A delivery robot's curved door turns 100 degrees about an upright axis, and two acetal rollers beneath it run on this part when a hand presses the door down, with up to 126 N on one of them. The rollers are 16 mm in diameter, reach from 149 to 156.7 mm from the axis, stand 18 degrees to each side of the door's middle, and have their centres 11 mm above a flat steel deck; bearings count from the shut door's middle in the direction of opening. On the deck there is room from 137 to 181 mm from the axis, but only to 167 mm at bearings of -8 to 8, 30 to 55 and 84 to 96 degrees; drinks may drip here, nobody will lubricate it, and 2,000 a year are wanted.

The rollers' centres are 11 mm up and their radius is 8 mm, so the running surface must lie 3 mm above the deck. That is a standard sheet thickness. Acetal sheet runs quietly without grease and does not rust, and a laser cuts the arc without tooling.

The rollers travel from -18 to 118 degrees. The track runs from -28 to 128, so 10 degrees, or 26 mm, are left at each end. Its 18 mm width, centred on a radius of 152 mm, leaves at least 4 mm beside the rollers.

Four M3 screws hold it down, and none may stand in the rollers' way. The end screws sit on the centre line beyond the travel. The two between sit on lugs at a radius of 166 mm, at 20 and 72 degrees, where the deck has room outside the track.

CAD program (build123d, mm):

```python
"""Door track."""

import math
from build123d import *

CLEAR = {3: 3.4, 4: 4.5, 5: 5.5, 6: 6.6}  # ISO 273 medium
DECK_T = 3
TRACK_R, TRACK_W, TRACK_SCREWS = 152, 18, [(152, -28), (166, 20), (166, 72), (152, 128)]


def sin(degrees):
    return math.sin(math.radians(degrees))


def cos(degrees):
    return math.cos(math.radians(degrees))


def polar(radius, bearing):
    return radius * sin(bearing), -radius * cos(bearing)


def holes(d, places):
    """Round holes in the sketch that is being drawn."""
    with Locations(*places):
        Circle(d / 2, mode=Mode.SUBTRACT)


TRACK_HOLES = [polar(*place) for place in TRACK_SCREWS]

start, end = TRACK_SCREWS[0][1], TRACK_SCREWS[-1][1]
with BuildPart() as track:
    with BuildSketch():
        with BuildLine(mode=Mode.PRIVATE):
            way = CenterArc((0, 0), TRACK_R, start - 90, end - start)
        SlotArc(way, TRACK_W)
        with Locations(*TRACK_HOLES):
            Circle(7)
        holes(CLEAR[3], TRACK_HOLES)
    extrude(amount=DECK_T)

result = track.part
```
